Please design the surround for a storage robot's charging contacts. It guides the charger's plug onto two live pins and shields them from the side.

Datum: the robot's flat rear face, at the midpoint between the pins.
- Pins: 8 mm diameter, at x = ±26 mm, standing 16.5 mm out of the face. They carry 21 A at 24 V, and nothing conductive may touch them.
- Face: 3 mm sheet with M3 threads at x = -12, 0 and 12 mm on the pins' line. Around it is an opening that must be hidden, reaching 37 mm to each side and 11 mm above the line.
- Plug: nose 75 x 19 mm with 3 mm corners. It stops 6 mm short of the face and may arrive 2 mm off in any direction.
- The robot's wheels stand 22.5 mm out from the face; stay inside them.

The robot docks many times a week in a dry, dusty hall. We build 2,000 a year.

Live pins and repeated knocks from a plug call for a tough insulator that does not feed a flame: PA6 with 30% glass, V0 grade. At 2,000 a year a simple two-part mould pays, and its core forms both the pocket and the holes.

The body is 84 x 28 mm at its waist and 18 mm deep, so it hides the opening and ends 1.5 mm beyond the pins' tips. The pocket is 77 x 21 mm at its waist, about 1 mm clear of the plug all round. Over the last 5 mm it flares at 14 degrees to 79.5 x 23.5 mm, which catches a plug 2.2 mm off centre. The outside is bevelled by the same angle, leaving a 1 mm lip.

Walls are 3.5 mm at the waist and the floor is 3 mm. All deep faces have 1 degree of draft, and the floor's inner edge is rounded by 0.8 mm. The pins pass through 9 mm holes without touching. Three M3 screws between them hold the housing, with their heads below the plug's reach.

CAD program (CadQuery, mm):

```python
"""Charge housing."""

import cadquery as cq

BOTH = (-1, 1)
CHARGE_W, CHARGE_H, CHARGE_D, CHARGE_Z, CHARGE_FLOOR = 84, 28, 18, 38, 3
CHARGE_PINS, CHARGE_PIN_D = [(s * 26, CHARGE_Z) for s in BOTH], 8
CHARGE_SCREWS = [(x, CHARGE_Z) for x in (-12, 0, 12)]
CLEAR = {3: 3.4, 4: 4.5, 5: 5.5, 6: 6.6, 8: 9}


def moved(points, by):
    return [(x + by[0], y + by[1]) for x, y in points]


CHARGE_WALL, CHARGE_DRAFT, CHARGE_BEVEL, CHARGE_FLARE = 3.5, 1, 5, 14  # the bevel outside and the flare inside lead the charger's plug in
CHARGE_HOLES = [(CHARGE_PIN_D + 1, moved(CHARGE_PINS, (0, -CHARGE_Z))), (CLEAR[3], moved(CHARGE_SCREWS, (0, -CHARGE_Z)))]

waist = CHARGE_D - CHARGE_BEVEL
up = cq.Plane(origin=(0, 0, waist), xDir=(1, 0, 0), normal=(0, 0, 1))
down = cq.Plane(origin=(0, 0, waist), xDir=(1, 0, 0), normal=(0, 0, -1))

outside = cq.Sketch().rect(CHARGE_W, CHARGE_H).vertices().fillet(5).reset()
housing = (
    cq.Workplane(down)
    .placeSketch(outside)
    .extrude(waist, taper=-CHARGE_DRAFT)
    .union(cq.Workplane(up).placeSketch(outside).extrude(CHARGE_BEVEL, taper=CHARGE_FLARE))
)

pocket = (
    cq.Sketch()
    .rect(CHARGE_W - 2 * CHARGE_WALL, CHARGE_H - 2 * CHARGE_WALL)
    .vertices()
    .fillet(2.5)
    .reset()
)
housing = housing.cut(
    cq.Workplane(down)
    .placeSketch(pocket)
    .extrude(waist - CHARGE_FLOOR, taper=CHARGE_DRAFT)
    .faces("<Z")
    .edges()
    .fillet(0.8)
).cut(cq.Workplane(up).placeSketch(pocket).extrude(CHARGE_BEVEL, taper=-CHARGE_FLARE))

for d, points in CHARGE_HOLES:
    housing = housing.cut(cq.Workplane("XY").pushPoints(points).circle(d / 2).extrude(CHARGE_FLOOR))

result = housing
```
